In a page turner, a small guide block carries a cantilevered arm toward and away from the paper, and this part joins the two. The datum is the middle of the guide block's face: its M3 threads lie on 15 mm across and 10 mm along the travel, and take screws 3 mm deep. The arm is 34 mm wide, centred 24 mm to the left, and its underside lies 15 mm above the datum; two M3 screws, 20 mm apart and 3 mm in front of the guide's face, come down through it. It presses on the page with up to 5 N, 127 mm in front of those screws. Downward travel must end after 18 mm, against a fixed block whose top is 30 mm below the datum, from 14 to 34 mm to the left. Sixty are needed a year.

The arm stands square to the guide's face, so the joint is a plate with threads in its upper edge. I mill it from 6061, 53 x 27 x 6 mm, because that edge has to be flat and square for the arm to point true.

Six millimetres is enough for an M3 thread in the edge, 8 mm deep. The page's 5 N tips the arm with 5 x 0.127 = 0.64 N m. Over the 3 mm from the screws to the plate's face that makes about 210 N, or 105 N a screw, which M3 carries easily.

The plate reaches 41 mm to the left, flush with the arm's side. Its lower edge lies 12 mm below the datum, so it meets the fixed block after exactly 18 mm, and no separate stop is needed. The four guide screws are sunk 3 mm, which keeps their heads flush and leaves 3 mm under them.

The model, in CadQuery:

```python
"""Approach slide."""

import cadquery as cq

PITCH = {2.5: 0.45, 3: 0.5, 4: 0.7, 5: 0.8, 6: 1, 8: 1.25}
CLEARANCE = {2.5: 2.9, 3: 3.4, 4: 4.5, 5: 5.5, 6: 6.6}
CAP_HEAD = {2.5: 4.5, 3: 5.5, 4: 7, 5: 8.5, 6: 10}
GUIDE_HOLES = 15
SHORT_BLOCK = (29, 10)
MAST_S = 515
APPROACH_S = 491
SLIDE_T = 6
OUTRIGGER_W = 34
OUTRIGGER_N = 48
OUTRIGGER_SCREWS = 10
STROKE_N = 33

STROKE_MOTOR_S = APPROACH_S - OUTRIGGER_W / 2


def make_approach_slide():
    """The origin lies on the plate's front face, 6 in front of the middle of the guide block's face; y runs back to the guide, and z up."""
    top = OUTRIGGER_N - STROKE_N
    left, right, bottom = STROKE_MOTOR_S - MAST_S, 12, -12
    front = cq.Workplane("XZ")
    upper = cq.Workplane("XY", origin=(APPROACH_S - MAST_S, SLIDE_T / 2, top))
    return (
        cq.Workplane("XZ")
        .moveTo((left + right) / 2, (bottom + top) / 2)
        .rect(right - left, top - bottom)
        .extrude(-SLIDE_T)
        .edges("|Y")
        .fillet(1)
        .copyWorkplane(front)
        .rarray(GUIDE_HOLES, SHORT_BLOCK[1], 2, 2)
        .cboreHole(CLEARANCE[3], CAP_HEAD[3] + 1, SLIDE_T / 2)
        .copyWorkplane(upper)
        .rarray(2 * OUTRIGGER_SCREWS, 1, 2, 1)
        .hole(3, 8)
        .copyWorkplane(upper)
        .rarray(2 * OUTRIGGER_SCREWS, 1, 2, 1)
        .hole(3 - PITCH[3], 8 + 3.5 * PITCH[3])
    )


result = make_approach_slide()
```
